On a glass lifter a sprung pawl holds the tilting bar upright. This part, on the end of the pawl's shaft, lets the latch lift the pawl. All positions are from the shaft axis with the pawl engaged; the shaft's flat faces +y.

- The shaft is 15.8 mm, with the flat 6.5 mm from its centre over the last 7.8 mm. A 24 mm washer on its end must clamp the part.
- The latch has a nose in the same plane: round-ended, 12 mm wide, its tip centred 31 mm from a pivot at (−44.4, 28.5). At rest it points 18° below +x and stops the part from turning further clockwise.
- When the nose turns 14° clockwise, the part must turn at least 13° the other way.
- A spring post with a 7 mm long M6 thread sits at (−19.6, −4.2) and pulls with up to 25 N.
- A heave on the latch knob puts 450 N on the part.
- Outdoors. 200 a year.

Only hand and spring forces act here, so plain S355 will do: laser cut, drilled, tapped and zinc plated. At 8 mm thick the plate stands 0.2 mm beyond the shaft's end, so the washer clamps it. The bore's flat carries the torque.

A round-ended finger, 10 mm wide, points to 157° with its tip centred 27 mm out. There its edge just touches the nose at rest: the tip lies 11 mm from the nose's centre line, half of 10 plus half of 12. When the nose swings 14°, its round end comes to bear on the finger's flank and pushes it down. The nose's tip is then centred at (−18.1, 12.1), and the finger's centre line must pass 11 mm below that, at 176.6°. So the part turns by 19.6°, well over the 13° asked.

The finger leaves the 26 mm hub about 14 mm short of its tip. A push of 450 N bends it with 6.3 N m, or 47 MPa.

A second lobe, 16 mm wide, leaves 5 mm of metal round the M6 thread for the spring post. Thread and plate are long enough for the whole post.

CAD program (FreeCAD, mm):

```python
"""Pawl finger."""

import math

import FreeCAD as App
import Part
from FreeCAD import Vector

PLATE_T = 8
LATCH_D = 16
LATCH_FLAT = 6.5
PAWL_HUB = 13
FINGER_L = 27
FINGER_ANGLE = 157
FINGER_W = 10


def polar(radius, angle):
    return Vector(radius * math.cos(math.radians(angle)), radius * math.sin(math.radians(angle)), 0)


FINGER_POST = polar(20, FINGER_ANGLE + 35)
POST_TAP = 6


def lobe(tip, width):
    """A round-ended arm of a latch plate, from its shaft to a tip."""
    end = tip * (width / 2 / tip.Length)
    side = Vector(-end.y, end.x, 0)
    outline = Part.Wire([
        Part.LineSegment(side * -1, tip - side).toShape(),
        Part.Arc(tip - side, tip + end, tip + side).toShape(),
        Part.LineSegment(tip + side, side).toShape(),
        Part.LineSegment(side, side * -1).toShape(),
    ])
    return Part.Face(outline).extrude(Vector(0, 0, PLATE_T))


def flatted_hole():
    hole = Part.makeCylinder(LATCH_D / 2, PLATE_T)
    flat = Part.makeBox(LATCH_D, LATCH_D, PLATE_T, Vector(-LATCH_D / 2, LATCH_FLAT + 0.1, 0))
    return hole.cut(flat)


part = Part.makeCylinder(PAWL_HUB, PLATE_T)
part = part.fuse(lobe(polar(FINGER_L, FINGER_ANGLE), FINGER_W))
part = part.fuse(lobe(FINGER_POST, 16)).removeSplitter()
part = part.cut(flatted_hole())
part = part.cut(Part.makeCylinder(POST_TAP / 2, PLATE_T, FINGER_POST))

result = part.removeSplitter()
Part.show(result)
```
